This piece keeps a toy car's front wheel off its bearing. It sits on a 4.75 mm shaft between a fixed block and the wheel's inner face, which are 6.0 mm apart, and the wheel's face has four 4 mm holes centred 7 mm from the axis that the piece mustn't catch. A second one on the same shaft lies between the block's other face and a 9 mm rubber bush that holds the shaft in. Side loads reach about 8 N, it runs dry at up to 300 rpm, and a child threads it on by hand; 200,000 are needed each year.

Both faces may rub, so I use acetal, which slides dry against other plastics. The ring is 5.6 mm long, which leaves 0.2 mm of play at each face in the 6.0 mm gap.

The wheel's holes begin 5 mm from the axis. At 7.6 mm across, the ring reaches 3.8 mm and stays clear of them. Its bore is 5 mm, loose on the shaft, with a 0.3 mm lead-in at both ends, so a child can put it on either way round. The wall is 1.3 mm.

Each face keeps about 21 mm² outside the lead-in, so 8 N presses with only 0.4 MPa. It is moulded with its axis along the mould's opening and parted round its waist. The gate sits there too, away from the rubbing faces.

The model, in FreeCAD:

```python
"""Spacer."""

import FreeCAD as App
import Part
from FreeCAD import Vector

SHAFT_HOLE = 5
LEAD_IN = 0.3
SPACER_D, SPACER_L = 7.6, 5.6


def bore(d, length):
    """A through hole about its middle, with a lead-in at both mouths."""
    r, h = d / 2, length / 2
    bottom = Part.makeCone(r + LEAD_IN, r, LEAD_IN, Vector(0, 0, -h))
    middle = Part.makeCylinder(r, length - 2 * LEAD_IN, Vector(0, 0, LEAD_IN - h))
    top = Part.makeCone(r, r + LEAD_IN, LEAD_IN, Vector(0, 0, h - LEAD_IN))
    return middle.multiFuse([bottom, top]).removeSplitter()


part = Part.makeCylinder(SPACER_D / 2, SPACER_L, Vector(0, 0, -SPACER_L / 2))
part = part.cut(bore(SHAFT_HOLE, SPACER_L))

result = part
Part.show(result)
```
